- The friction piece under a salad spinner's stop button. It rubs on a turning plastic plate until the basket stands still.
- Datum: centre of the tip of the button's blade, pointing down.
- Blade: 7.3 × 1.1 mm at the tip, 7.4 × 1.2 mm at 4.5 mm up. There a cross rib widens it into a shoulder.
- Plate: smooth clear plastic, 4.0 mm below the tip, rising outward at 9° across the blade's thin direction.
- The free gap to the plate must be 1 to 2 mm.
- Load: about 10 N in normal braking, up to 60 N when pressed hard. The plate passes at up to 4.5 m/s.
- Wet; replaced or fitted by hand from below.
- Quantity: 100,000 a year.

Grip on a smooth, wet plate without scratching it calls for a soft material, so the pad is moulded in TPE.

It holds by its own stretch. The socket is 6.9 × 1.05 mm at its mouth, about 0.5 and 0.1 mm smaller than the blade, and 4.5 mm deep. The pad's top then meets the blade's shoulder, which takes the braking thrust along with the tip. Once the plate is in place it leaves too little room for the pad to slide off.

The sole is 2.5 mm thick. With the plate's 9° slope that leaves 1.3 mm at the outer edge, where they touch first. This edge is rounded to 1 mm.

Outside it measures 11 × 5 × 7 mm, which leaves about 2 mm of rubber round the socket. The core forms the socket, and the gate sits at the upper rim, away from the rubbing face.

The model, in CadQuery:

```python
"""Brake pad. It is stretched over the blade, and the plate under it leaves it no room to come off.
The origin is the centre of the rubbing face, with Z up; the blade's tip, the brief's datum, sits at Z = PAD_SOLE."""

import cadquery as cq

RIB_DRAFT = 0.6
BRAKE_W = 8
BRAKE_RIB = 1.8
PAD_W, PAD_T, PAD_H, PAD_SOLE, PAD_EDGE = 11, 5, 7, 2.5, 1

pad = (
    cq.Workplane("XY", origin=(0, 0, PAD_H))
    .placeSketch(cq.Sketch().rect(PAD_W, PAD_T).vertices().fillet(1.5))
    .extrude(-PAD_H, taper=1)
    .faces("<Z")
    .edges()
    .fillet(PAD_EDGE)
    .faces(">Z")
    .workplane(origin=(0, 0, PAD_H))
    .rect(BRAKE_W - 1.1, BRAKE_RIB - 0.75)
    .cutBlind(-(PAD_H - PAD_SOLE), taper=RIB_DRAFT)
)

result = pad
```
